A caster's swivel is held together at its centre by this permanent fastener. It clamps a top plate, a shim pack and a ball retainer, together 9.5 mm thick and anywhere from 8.6 to 10.4 mm as the shims vary. The plate and retainer have 14.2 mm holes and the shims 15 mm. Above, it sits on a flat 25 mm across, sunk 8 mm below a face that it must not reach. Below, it bears on a flat 22 mm across and may reach 18 mm below the upper flat. At a kerb the retainer pulls with 2.2 kN, centred 18.5 mm off the axis. The joint never turns or comes apart, and it stands in rain. The yearly need is 100,000.

A rivet suits a joint that never opens, and it follows the changing shim thickness without a thread. It is cold-headed from C10C wire, which stays soft enough to spin over, and zinc plated.

The shank is 14 mm thick. The off-centre pull bends it with 2,200 × 18.5 = 41 N m, or about 151 MPa; direct tension adds 14 MPa. That is below the yield of cold-headed C10C, about 300 MPa.

The head is 23 mm across, inside the 25 mm flat, and 3.5 mm high, so it stays 4.5 mm below the face. The tail is shown as spun over: 21 mm across and 4 mm high, on the 22 mm flat. One blank serves every shim pack; only the tail's height changes. The shank starts 0.2 mm smaller than the holes and swells to fill them as it is riveted.

The part in CadQuery (millimetres):

```python
"""Kingpin."""

import cadquery as cq

PLATE_T = 5.5
RETAINER_T = 3
SHIM_T = 1
PIN_HEAD_D, PIN_HEAD_H, PIN_EDGE_R = 23, 3.5, 0.8
PIN_D = 14
PIN_NECK_R = 0.2
TAIL_D, TAIL_H, TAIL_R = 21, 4, 3
PIN_GRIP = PLATE_T + SHIM_T + RETAINER_T

pin = (
    cq.Workplane("XY")
    .circle(PIN_HEAD_D / 2)
    .extrude(PIN_HEAD_H)
    .faces(">Z")
    .edges()
    .fillet(PIN_EDGE_R)
)
pin = pin.faces("<Z").workplane().circle(PIN_D / 2).extrude(PIN_GRIP)
pin = (
    pin.faces("|Z")
    .faces("<Z[1]")
    .edges(cq.selectors.RadiusNthSelector(0))
    .fillet(PIN_NECK_R)
)
# the tail, spun over the retainer
pin = pin.faces("<Z").workplane().circle(TAIL_D / 2).extrude(TAIL_H)
pin = pin.faces("<Z").edges().fillet(TAIL_R)

result = pin
```
